A delivery robot's drive wheels hang on swinging arms between pairs of steel plates. One pin design serves the arm's pivot, the damper's upper eye and a rubber stop roller.

- Plates: 3 mm thick, 32.6 mm apart inside, with reamed 10 mm holes in line.
- Between them: bores of 10.0 to 10.03 mm. The arm's two bushes have their middles 11 mm either side of the centre.
- Load at the pivot: 100 N on each plate plus a tilting moment of 10 N m from the wheel; take three times both for bumps.
- The arm swings 15 degrees in all.
- At one place a wheel turns 9.2 mm outside the plate on the far side from where the pin goes in.
- Must go in from one side by hand and come out again for service.
- Indoor use with wet floors; 9,000 a year.

The pin has to slide through two plates, stay put and come out again. A head on one end and a clip on the other do that without threads.

It is turned from free-cutting steel bar and zinc plated. The shank is 9.96 mm, so it still slides in 10 mm holes after plating.

The worst plate force is 3 × (10,000/35.6 + 100) = 1,140 N. It acts 6.8 mm from the bush's middle, so bending is 7.8 N m, or 80 MPa on this diameter. That is modest for the steel.

The head is 14 mm across and 2.5 mm thick. The plates measure 38.6 mm over their outsides. The groove starts at 39.3 mm, is 1.1 mm wide and 8 mm at its root, and takes a standard DIN 6799 clip with a little end play. The shank is 43 mm long, so 4.4 mm stands out and the wheel keeps 4.8 mm clear. A 0.5 mm chamfer leads the tip into the holes.

CAD program (FreeCAD, mm):

```python
"""Suspension pin."""

import FreeCAD as App
import Part
from FreeCAD import Vector

PIN_D = 10
PIN_PLAY = 0.04
CHEEK_GAP = 32.6
CHEEK_T = 3
PIN_GRIP, PIN_L, PIN_HEAD, CLIP_GROOVE = CHEEK_GAP + 2 * CHEEK_T + 0.7, 43, (14, 2.5), (8, 1.1)  # DIN 6799 groove

EDGE_BREAK = 0.5


def tube(d, bore, start, end):
    outer = Part.makeCylinder(d / 2, end - start, Vector(0, 0, start))
    return outer.cut(Part.makeCylinder(bore / 2, end - start, Vector(0, 0, start)))


pin = Part.makeCylinder((PIN_D - PIN_PLAY) / 2, PIN_L)
pin = pin.makeChamfer(EDGE_BREAK, [e for e in pin.Edges if e.CenterOfMass.z > PIN_L - 0.01])
head = Part.makeCylinder(PIN_HEAD[0] / 2, PIN_HEAD[1], Vector(0, 0, -PIN_HEAD[1]))
pin = pin.fuse(head).removeSplitter()
pin = pin.cut(tube(PIN_HEAD[0], CLIP_GROOVE[0], PIN_GRIP, PIN_GRIP + CLIP_GROOVE[1]))

result = pin
Part.show(result)
```
